Hold a 24-well plate at 28 °C and let each well be seen from below by its own detector. Datum: middle of the wells, on the carrier's top; y rearward, z up.

- Plate: rim 82 × 37 mm, underside at z 8. Wells 3 × 8 at 9 mm, tapering at 60° from 7.6 to 3.6 mm. A rib below it, 40 × 1.2 × 2 mm at y 15.5, must prevent reversal. Fingers lift it by its ends.
- Glass rods, 3.5 mm, rise under the wells to z 4.3.
- Peltier module, 30 mm square, top at z 0, centre y 71; its sink hangs on M3 screws at (±20, 71).
- M3 from below: (±37, ±14), (±33, 36), thermistor (−27, 21.5), cut-out (33, 64). M3 from above: (7, 29).
- Hinge pins, 4 mm, in both ends at y 19.5, z 4.5.

Carrier: 98 mm wide, to y 99. Spills, ethanol. 200 yearly.

Heat has to travel from the module to the wells, so the part is one piece of aluminium: an 8 mm plinth under the plate and a 4 mm tail running back to y 88 over the module. From the module's centre to the plinth the tail drops 0.0465 / (167 × 0.000328) = 0.85 K per watt. The thermistor sits in the plinth, so control corrects for that.

Each well gets a 60° cone that touches it all round, then a 3.6 mm channel for the glass rod. The metal between the channels separates the wells' light. At the top, 1.4 mm is left between cones.

A slot of 44 × 3 × 2.5 mm takes the plate's rib at the rear only; a reversed plate stands up on its rib. Round notches, 4 mm deep, free both ends for a fingertip.

Cones and channels are milled from above in one clamping, so they share true centres. The hinge holes are reamed in a jig, and the block is black anodised, with its inside left bare.

The part in build123d (millimetres):

```python
"""Heating block."""

from build123d import *

UP = (0, 0, 1)
RIGHT = (1, 0, 0)
LEFT = (-1, 0, 0)
STAND = (Align.CENTER, Align.CENTER, Align.MIN)
CUT = Mode.SUBTRACT
FAR = 500
PITCH = {2: 0.4, 3: 0.5, 4: 0.7, 5: 0.8, 8: 1.25}  # ISO metric coarse
CLEAR = {2: 2.4, 3: 3.4, 4: 4.5}


def pair(*points):
    """The points, and their mirror images on the left."""
    return [(side * x, *rest) for side in (1, -1) for x, *rest in points]


def level(points, z):
    return [(x, y, z) for x, y in points]


def grid(xs, ys):
    return [(x, y) for y in ys for x in xs]


def span(size, middle=0):
    return middle - size / 2, middle + size / 2


WELL_PITCH = 9  # microplate pitch, ANSI/SLAS 4
WELLS = grid([WELL_PITCH * (i - 3.5) for i in range(8)], (-WELL_PITCH, 0, WELL_PITCH))
PLATE = (82, 37)
KEY_RIB = (44, 3, 15.5)
BLOCK_H, PLINTH_REAR, TAIL, CONE = 8, 24.5, (88, 4), (7.6, 3.6, 60)  # cone: mouth, channel, angle
FINGER_D, FINGER_NOTCH = 20, 4  # under both ends of the plate
FRAME_AXIS = (19.5, 4.5)
FRAME_PIN = (4, 10.5)
DETECTOR_SCREWS, BLOCK_SCREW = pair((37, -14), (37, 14)), (7, 29)
SINK_SCREWS = pair((20, 71))
THERMISTOR_AT = (-27, 21.5)
CUTOUT_AT = (33, 64)
SHAKER_SCREWS = pair((33, 36))


def places(points, way=UP):
    return [Plane(p, z_dir=way).location for p in points]


def bosses(points, way, d, length, mode=Mode.ADD):
    with Locations(*places(points, way)):
        Cylinder(d / 2, length, align=STAND, mode=mode)


def holes(points, way, d, depth):
    bosses(points, way, d, depth, CUT)


def tapped(points, way, d, depth):
    """Blind threads, with the drill two pitches deeper."""
    holes(points, way, d, depth)
    holes(points, way, d - PITCH[d], depth + 2 * PITCH[d])


def slab(xs, ys, zs, r=0, mode=Mode.ADD):
    with BuildSketch(Plane.XY.offset(zs[0])) as plan:
        with Locations((sum(xs) / 2, sum(ys) / 2)):
            Rectangle(abs(xs[1] - xs[0]), abs(ys[1] - ys[0]))
        if r:
            fillet(plan.vertices(), r)
    extrude(plan.sketch, zs[1] - zs[0], mode=mode)


mouth, channel, angle = CONE
with BuildPart() as block:
    slab(span(PLATE[0]), (-PLATE[1] / 2, TAIL[0]), (0, BLOCK_H), 2)
    slab(span(FAR), (PLINTH_REAR, FAR), (TAIL[1], BLOCK_H), mode=CUT)
    holes(pair(((PLATE[0] + FINGER_D) / 2 - FINGER_NOTCH, 0, 0)), UP, FINGER_D, BLOCK_H)
    with Locations(*level(WELLS, BLOCK_H)):
        CounterSinkHole(channel / 2, mouth / 2, BLOCK_H, angle)
    slab(span(KEY_RIB[0]), span(KEY_RIB[1], KEY_RIB[2]), (BLOCK_H - 2.5, BLOCK_H), 1.4, CUT)
    holes(level(SINK_SCREWS + [BLOCK_SCREW], 0), UP, CLEAR[3], TAIL[1])
    holes(level([CUTOUT_AT] + SHAKER_SCREWS, 0), UP, 3, TAIL[1])
    tapped(level([THERMISTOR_AT] + DETECTOR_SCREWS, 0), UP, 3, 5.2)
    for side, way in ((1, LEFT), (-1, RIGHT)):
        holes([(side * PLATE[0] / 2, *FRAME_AXIS)], way, FRAME_PIN[0], 6.5)

result = block.part
```
